- What it does: lets one hand set the water valve, and so the flame, of a burning lamp.
- Datum: the shoulder of the valve stem, 6.35 mm across. Above it the stem has a knurled end 4.56 mm across and 9 mm long.
- Usual torque is up to 0.2 N m. A heavy hand gives 0.6 N m, and the knob must not slip.
- A 12 mm hexagon nut has its top 15 mm below the datum when the valve is shut. An open spanner must reach it from the side.
- The lamp's carrying bail swings over the top, about 40 mm above the datum.
- The storage rack leaves 40 mm above the datum.
- Wet, dirty fingers.
- 200 a year.

Finger force sets the diameter. At 17.5 mm across, 0.2 N m takes 200 / 17.5 = 11 N from each of two fingers, which wet fingers can give with a firm pinch. The knob is 14 mm high, well inside the 40 mm left by the bail and the rack.

The rim keeps about 3.5 mm of straight side for the grip, under a 1.5 mm rounded top edge. Below the rim the body flares in to a 10.5 mm foot. The foot stands on the stem's shoulder and leaves the 15 mm gap open for a spanner.

A reamed 4.5 mm bore is pressed over the stem's knurl, so no screw or pin is needed. At 0.6 N m the knurl carries 267 N over 127 mm², about 2 MPa. The bore is 10 mm deep, 1 mm more than the knurled end, so the shoulder always seats first.

The material is C360 brass bar, turned.

The model, in FreeCAD:

```python
"""Knob."""

import math

import FreeCAD as App
import Part
from FreeCAD import Vector

knob_h = 14
knob_d = 17.5
knob_foot_d = 10.5
knob_rim = 5
knob_flare = 22
knob_edge = 1.5
knob_bore = 4.5
knob_depth = 10

foot = Vector(knob_foot_d / 2, 0, 0)
rim = Vector(knob_d / 2, 0, knob_h - knob_rim)
top = Vector(knob_d / 2, 0, knob_h)
top_centre = Vector(0, 0, knob_h)
origin = Vector(0, 0, 0)

# The flare is hollow, its middle lies inward of the chord
chord = rim - foot
sagitta = knob_flare - math.sqrt(knob_flare**2 - (chord.Length / 2) ** 2)
inward = Vector(-chord.z, 0, chord.x).normalize()
flare_mid = (foot + rim) * 0.5 + inward * sagitta

profile = Part.Wire(
    [
        Part.Arc(foot, flare_mid, rim).toShape(),
        Part.LineSegment(rim, top).toShape(),
        Part.LineSegment(top, top_centre).toShape(),
        Part.LineSegment(top_centre, origin).toShape(),
        Part.LineSegment(origin, foot).toShape(),
    ]
)
knob = Part.Face(profile).revolve(origin, Vector(0, 0, 1), 360)
top_edges = [e for e in knob.Edges if e.BoundBox.ZMin > knob_h - 0.01]
knob = knob.makeFillet(knob_edge, top_edges)

bore = Part.makeCylinder(knob_bore / 2, knob_depth)

result = knob.cut(bore)
Part.show(result)
```
